Please design the first gear of the wheel drive, the one on the motor shaft. Measure from the motor's mounting face. The shaft is 2.0 mm thick with a straight knurl that stands 0.1 mm proud, and it ends at 7 mm. The motor's boss ends at 1.7 mm. Round it lies the gearbox's floor, which has a 6.6 mm hole and ends at 2.0 mm. Two screw heads rise to 4.4 mm and come within 5.7 mm of the axis.

It drives a nylon wheel with 34 teeth, module 0.5, 20° pressure angle, 11.5 mm away, whose teeth lie between 2.6 and 5.1 mm. That wheel's profile can still be shifted to suit yours, but the centre distance stays. Expect 5,150 rpm, and 9.3 mN m when the wheel stalls. The gearbox is closed and greased. Each robot has two, so 200,000 a year.

Centre distance and module give 2 × 11.5 / 0.5 = 46 teeth in all, so the pinion has 12. With so few, a standard profile is undercut; avoiding that takes a shift of (17 − 12) / 17 = 0.29. I use +0.35 and ask for −0.35 on the wheel, which keeps the 11.5 mm.

Acetal runs well against nylon, and moulding gives finished teeth at no extra step. The stall load is only 9.3 / 3 = 3.1 N at the teeth.

The pinion runs from 2.2 to 6.2 mm. It clears the motor's boss by 0.5 mm, but its tips reach over the gearbox's floor and clear that by only 0.2 mm. It overlaps the wheel by 0.4 mm at the motor's end and by 1.1 mm at the other, so it may sit slightly high but not low. It is too wide for the floor's hole, so screw the motor to the gearbox first. Then press the pinion on with a stepped sleeve that stops on the floor when the pinion's far end is 4.2 to 4.5 mm above it. That puts the near end 2.2 to 2.5 mm from the mounting face while the shaft is pushed toward the motor. Its tips are 7.3 mm across and pass 2 mm inside the screw heads. The bore is 1.94 mm, so that the knurl bites, with a chamfer at the motor's end to start the shaft.

The model, in build123d:

```python
"""Wheel pinion."""

import math
from build123d import *

DRAFT = 1
PINION = 12
SHIFT = 0.35
MODULES = (0.5, 0.5, 0.6, 0.8)


def polar(r, angle, x=0, y=0):
    return x + r * math.cos(math.radians(angle)), y + r * math.sin(math.radians(angle))


def disc(d, x=0, y=0):
    return Face(Wire.make_circle(d / 2, Plane((x, y, 0))))


def discs(d, points):
    return [disc(d, x, y) for x, y in points]


def drafted(face, z0, z1, draft=DRAFT, on=Plane.XY):
    """A prism that has the sketch's size at z0 and narrows toward z1."""
    solid = Solid.extrude(Pos(0, 0, z0) * face, (0, 0, z1 - z0))
    if draft:
        sides = [f for f in solid.faces() if abs(f.normal_at().Z) < 0.5]
        solid = solid.draft(sides, Plane((0, 0, z0), z_dir=(0, 0, z1 - z0)), draft)
    return on.location * solid


def pad(faces, z0, z1, draft=DRAFT, on=Plane.XY, mode=Mode.ADD):
    add([drafted(f, z0, z1, draft, on) for f in (faces if isinstance(faces, list) else [faces])], mode=mode)


def pocket(faces, z0, z1, draft=DRAFT, on=Plane.XY):
    pad(faces, z0, z1, draft, on, Mode.SUBTRACT)


def holes(d, points, z0, z1, on=Plane.XY):
    pocket(discs(d, points), z0, z1, 0, on)


def lead_ins(d, points, mouth, toward, on=Plane.XY):
    """Chamfers at the mouths of holes."""
    pocket(discs(d + 0.6, points), mouth, mouth + math.copysign(0.4, toward - mouth), 45, on)


def teeth(module, count, shift, gap_first=False):
    """Involute teeth of 20 degrees, thinned for the backlash of moulded wheels."""
    pitch, pressure = module * count / 2, math.radians(20)
    base, tip, root = pitch * math.cos(pressure), pitch + module * (0.95 + shift), pitch - module * (1.25 - shift)
    roll = lambda r: math.tan(a := math.acos(min(base / r, 1))) - a
    half = lambda r: math.degrees((math.pi / 2 + 2 * shift * math.tan(pressure) - 0.12) / count + roll(pitch) - roll(r))
    flank, edges = (root, (max(root, base) + tip) / 2 - 0.15 * module, tip), []
    for k in range(count):
        mid = 360 / count * (k + 0.5 * gap_first)
        rise, fall = [polar(r, mid - half(r)) for r in flank], [polar(r, mid + half(r)) for r in flank[::-1]]
        edges += [Edge.make_three_point_arc(*rise), Edge.make_line(rise[2], fall[0]), Edge.make_three_point_arc(*fall),
                  Edge.make_line(fall[2], polar(root, mid + 360 / count - half(root)))]
    return Face(Wire(edges))


module = MODULES[0]
z0 = 2.2
z1 = 6.2
shaft = 2

with BuildPart() as gear:
    pad(teeth(module, PINION, SHIFT), z0, z1, 0)
    holes(shaft - 0.06, [(0, 0)], z0, z1)  # a press fit on the shaft's straight knurl, which stands 0.1 proud
    lead_ins(shaft - 0.06, [(0, 0)], z0, z1)

result = gear.part
```
